One hand carries a folded cart by this part. It hangs flat on the cart's wall and is swung out through about 90 degrees to lift; the pull is 220 N over a hand 80 mm wide.

It turns in two bearings of 8.4 mm bore on one axis, from 28 to 39 mm to each side of the centre. Their housing fills the space out to 53 mm on both sides, and the wall is free for 74 mm below the axis.

A return spring with an 8.5 mm bore slides on from the centre. Its last coil ends 9.5 mm from the centre in a tang of 1.1 mm wire, turned inwards, which this part has to hold. A rubber sleeve, 96 mm long with a 7.4 mm bore, covers the place for the hand.

It lives outdoors. Yearly quantity: 10,000.

The bearings ask for 8 mm rod, and a closed loop of it can be bent in one piece from S235. Its ends point inwards to 7.5 mm from the centre, so they pass through both bearings and leave a gap where the spring slides on.

The arms stand 61 mm from the centre, clear of the housing, and the hand bar hangs 55 mm below the axis. With 110 N at each arm and the hand's load spread over 80 mm, the bar bends with at most 4.5 N m, or 90 MPa.

All four bends have a 12 mm centre-line radius, which is one rod diameter inside. They leave 98 mm of straight bar for the 96 mm sleeve, which grips by its tighter bore.

One end has a milled slot, 2.5 mm wide and 4 mm long, open at the end. The spring's tang slides in last and needs no cross hole. Zinc plating protects the rod and lets it turn freely.

The model, in CadQuery:

```python
"""Carry loop. Turns about x, and hangs toward -y. The spring slides on with its tang last, into an open slot in one end."""

import cadquery as cq

LOOP_WIRE, LOOP_HALF, LOOP_DROP, LOOP_R, LOOP_END = 8, 61, 55, 12, 7.5
TANG_SLOT, TANG_SLOT_LENGTH, TANG_SLOT_DEPTH = 2.5, 4, 6.5

path = (
    cq.Workplane("XY")
    .moveTo(LOOP_END, 0)
    .lineTo(LOOP_HALF - LOOP_R, 0)
    .tangentArcPoint((LOOP_HALF, -LOOP_R), relative=False)
    .lineTo(LOOP_HALF, -LOOP_DROP + LOOP_R)
    .tangentArcPoint((LOOP_HALF - LOOP_R, -LOOP_DROP), relative=False)
    .lineTo(-LOOP_HALF + LOOP_R, -LOOP_DROP)
    .tangentArcPoint((-LOOP_HALF, -LOOP_DROP + LOOP_R), relative=False)
    .lineTo(-LOOP_HALF, -LOOP_R)
    .tangentArcPoint((-LOOP_HALF + LOOP_R, 0), relative=False)
    .lineTo(-LOOP_END, 0)
    .wire()
)

loop = cq.Workplane("YZ", origin=(LOOP_END, 0, 0)).circle(LOOP_WIRE / 2).sweep(path)

tang_slot = (
    cq.Workplane("XY", origin=(LOOP_END, 0, LOOP_WIRE / 2))
    .slot2D(2 * TANG_SLOT_LENGTH, TANG_SLOT)
    .extrude(-TANG_SLOT_DEPTH)
)

result = loop.cut(tang_slot)
```
